A robot's wrist is driven by motors behind its elbow. Your part takes the torque for one wrist axis from a belt wheel to a gearbox 1.3 m further on: 37 N m at peak, reversing, at up to 2,000 rpm.

Measure from its rear end. The wheel's socket is 49.76 mm in bore and takes the first 36 mm. At the front, the gearbox has a socket of 49.9 mm with its mouth at 1,324 and its floor at 1,346. A driving dog stands in that socket, 9.94 mm wide and 18 long from the floor.

A bearing of 50 mm bore is slid on from the front and stays at 385 to 391. Inside, two bearings of 42 mm outside diameter, with O-rings, slide in from the rear to about 452 and 922. Near 1,180 the part passes through a 54 mm bore. It runs dry. We need six a year.

Bearings inside at 42 mm and outside at 50 mm leave a 4 mm wall, which is a stock size of drawn precision tube. So it is sawn from 50 x 4 tube in 42CrMo4, 1,344 mm long, which stops 2 mm short of the gearbox socket's floor. Off the shelf such tube may be 0.2 mm over or under size, inside and outside, which is too tight or too loose for the bearings. It must be ordered drawn to h9 outside and H9 inside.

Beyond the first 50 mm the drawn bore stays as it is, since the inner bearings grip by their O-rings. Under the wheel it would be too tight: the shrink fit closes it by about 0.02 mm, so a bore at its low limit of 42.00 mm would end at 41.98 mm and stop the 42 mm bearings on their way in. The closing dies away some 10 mm beyond the wheel's end at 36 mm. So the first 50 mm are honed to at least 42.04 mm before the wheel goes on, which leaves 42.02 mm under it. The outside is ground to 49.96 mm, because the 50 mm bearing has to slide almost a metre along it. The last 38 mm at each end are ground to 49.8 mm. At the rear that gives 0.04 mm interference for shrinking on the wheel, and at the front 0.1 mm play in the socket.

A slot 10 mm wide and 22 long in one wall takes the dog. At 37 N m the dog presses with 1.6 kN on 16 x 4 mm, 25 MPa. The tube twists 37,000 x 1,344 / (80,000 x 306,000) = 0.002 rad, about a tenth of a degree.

The part in CadQuery (millimetres):

```python
"""A5 tube."""

import cadquery as cq

A5_TUBE = (50, 4, 1344)
TUBE_SEAT = 38
TUBE_GRIND = 0.2
TUBE_PLAY = 0.04
A5_HONED = 50  # the wheel, shrunk on, closes the bore under it and a little beyond
DOG_W = 10
DOG_L = 18


def drive_tube(d, wall, length, under=0, honed=0):
    """EN 10305-1 precision tube, drawn to h9 outside and H9 inside, and ground between the seats, by under, for the bearing that slides on.
    A ground seat at each end: its wheel is shrunk on one; the other, slotted for the driving dog, slides into the wrist."""
    part = (
        cq.Workplane("YZ")
        .circle((d - TUBE_GRIND) / 2)
        .extrude(TUBE_SEAT)
        .faces(">X")
        .workplane()
        .circle((d - under) / 2)
        .extrude(length - 2 * TUBE_SEAT)
        .faces(">X")
        .workplane()
        .circle((d - TUBE_GRIND) / 2)
        .extrude(TUBE_SEAT)
        .faces(">X")
        .workplane()
        .hole(d - 2 * wall)
    )
    if honed:
        part = part.faces("<X").workplane().hole(d - 2 * wall + TUBE_PLAY, honed)
    slot = (
        cq.Workplane("XY")
        .box(DOG_L + 4, d, DOG_W, centered=(False, False, True))
        .translate((length - DOG_L - 4, 0, 0))
    )
    return part.cut(slot)


result = drive_tube(*A5_TUBE, under=TUBE_PLAY, honed=A5_HONED)
```
